- Two of these side plates hold the rollers and belt drive of an X-ray C-arm between them.
- Origin at the C's centre; x away from the wall, y across the C, z up. The C's outer radius is 1,095.
- Base plate face at x = −1,265, with M10 bolts through it at y = 128, z = 0, ±120 and ±240.
- Roller axles, 25 mm, at radius 1,150, 12° above and below level. Belt idler axles, 25 mm, at radius 1,152, ±4.3°.
- Rockers with their thrust washers turn up to y = 118.
- Gearmotor at x = −1,210, z = 0: four M8 on a 56 square. It shifts along x to tension the belts.
- A block on two M8 at x = −1,125, z = ±15. Cover spacers, M5, at (−1,235, 0) and (−1,082, ±266).
- Up to 3.1 kN on each axle bore.
- 120 plates a year.

All axles and the motor need one true plane, so the cheek is a flat plate that takes every hole in one jig. Aluminium 6061-T6 keeps down the weight that swivels with the C.

Its thickness is 20 mm, from y = 118 to 138. That leaves 5 mm beside the M10 threads in the back edge, and gives the axles a low bearing pressure: 3,100 / (25 × 20) = 6 MPa. The four axle bores are reamed.

The M10 holes are 24 mm deep, with 21 mm of thread, which leaves 3 mm for the tap's lead. At 26 mm, the point of the middle one would break into the M5 hole at x = −1,235, by up to 0.8 mm. At 24 mm, about 1 mm is left between the two holes, and the screws reach in only 20 mm.

At 560 mm high, the plate holds the outer bolts and cover studs with some edge left. Its front follows an arc of 1,098 mm radius, so it stops just behind the C's back.

The motor holes are 14 mm for M8 screws, which leaves 3 mm of shift each way for tensioning; thick washers bridge them. Two 80 mm holes lighten the plate between the axles. The hole pattern is symmetrical about the level, so one part serves both sides.

CAD program (CadQuery, mm):

```python
"""Holder cheek."""

from math import cos, radians, sin, sqrt, tan
import cadquery as cq

PITCH = {3: 0.5, 4: 0.7, 5: 0.8, 6: 1, 8: 1.25, 10: 1.5, 12: 1.75, 16: 2}  # ISO 261
CLEARANCE = {3: 3.4, 4: 4.5, 5: 5.5, 6: 6.6, 8: 9, 10: 11, 12: 13.5, 16: 17.5}  # ISO 273
ISO_X = 2285
SWIVEL_RING_HEIGHT = 45
RING_RECESS = 2
ORBIT_GEAR_SIDE, ORBIT_GEAR_BOLT = 80, 8
CARRIAGE_X = (790, 820)
HUB_L = 137
HOLDER_PLATE_T, CHEEK_Y, CHEEK_H = 20, (118, 138), 560
PIVOT_R = 1150
PIVOT_AT = 12
AXLE_D = 25
BELT_T = 4.5
PULLEY_X = -1210
IDLER_D = 120
IDLER_AT = 4.3
CHEEK_BLOCK_X = (-1135, -1115)
C_R = 1095
BELT_R = 1083
SWIVEL_RING_X = CARRIAGE_X[1] - RING_RECESS
HUB_X = SWIVEL_RING_X + SWIVEL_RING_HEIGHT
HOLDER_X = (HUB_X + HUB_L - ISO_X, HUB_X + HUB_L - ISO_X + HOLDER_PLATE_T)


def about(size, middle=0):
    return (middle - size / 2, middle + size / 2)


def mid(span):
    return sum(span) / 2


def grid(us, vs):
    return [(u, v) for u in us for v in vs]


def polar(r, angle):
    return (r * cos(radians(angle)), r * sin(radians(angle)))


def on_c(r, angle):
    """x and z of a point of the C."""
    return polar(r, 180 - angle)


def tapped(seats, d, length, grip=0):
    """Tapped holes that run along the normal of the seats' workplane. The thread begins grip below it."""
    r, pitch = d / 2, PITCH[d]
    core, start, thread = r - pitch / 2, grip - 1, length + 2 * pitch
    floor = thread + 2 * pitch
    hole = (
        cq.Workplane("XZ")
        .polyline([(0, start), (r, start), (r, thread), (core, thread), (core, floor), (0, floor + core / tan(radians(59)))])
        .close()
        .revolve(360, (0, 0, 0), (0, 1, 0))
        .val()
    )
    return seats.eachpoint(lambda place: hole.moved(place), True)


PIVOTS = [on_c(PIVOT_R, angle) for angle in about(2 * PIVOT_AT)]
IDLERS = [on_c(BELT_R + 2 * BELT_T + IDLER_D / 2, angle) for angle in about(2 * IDLER_AT)]
ORBIT_MOTOR_BOLTS = grid(about(ORBIT_GEAR_SIDE - 3 * ORBIT_GEAR_BOLT, PULLEY_X), about(ORBIT_GEAR_SIDE - 3 * ORBIT_GEAR_BOLT))
CAP_SPOTS = [(-1235, 0), *grid([-1082], about(CHEEK_H - 28))]

half, r = CHEEK_H / 2, C_R + 3
tip = -sqrt(r**2 - half**2)

part = (
    cq.Workplane("XZ", origin=(0, CHEEK_Y[1], 0))
    .moveTo(HOLDER_X[1], -half)
    .lineTo(tip, -half)
    .threePointArc((-r, 0), (tip, half))
    .lineTo(HOLDER_X[1], half)
    .close()
    .extrude(CHEEK_Y[1] - CHEEK_Y[0])
    .edges("|Y and >X")
    .fillet(10)
)
part = part.pushPoints(PIVOTS + IDLERS).circle(AXLE_D / 2).cutThruAll()
part = part.pushPoints(grid([-1188], about(320))).circle(80 / 2).cutThruAll()
part = part.pushPoints(ORBIT_MOTOR_BOLTS).circle((ORBIT_GEAR_BOLT + 6) / 2).cutThruAll()  # the motor shifts to tension its belts
part = part.pushPoints(grid([mid(CHEEK_BLOCK_X)], about(30))).circle(CLEARANCE[8] / 2).cutThruAll()

cap_studs = cq.Workplane("XZ", origin=(0, CHEEK_Y[1], 0)).pushPoints(CAP_SPOTS)
part = part.cut(tapped(cap_studs, 5, 8))

cheek_bolts = cq.Workplane("YZ", origin=(HOLDER_X[1] - 10, 0, 0)).pushPoints(grid([mid(CHEEK_Y)], (-240, -120, 0, 120, 240)))
part = part.cut(tapped(cheek_bolts, 10, 30 - 2, 10))  # 2 less deep, so that the middle one ends short of a cover stud's hole

result = part
```
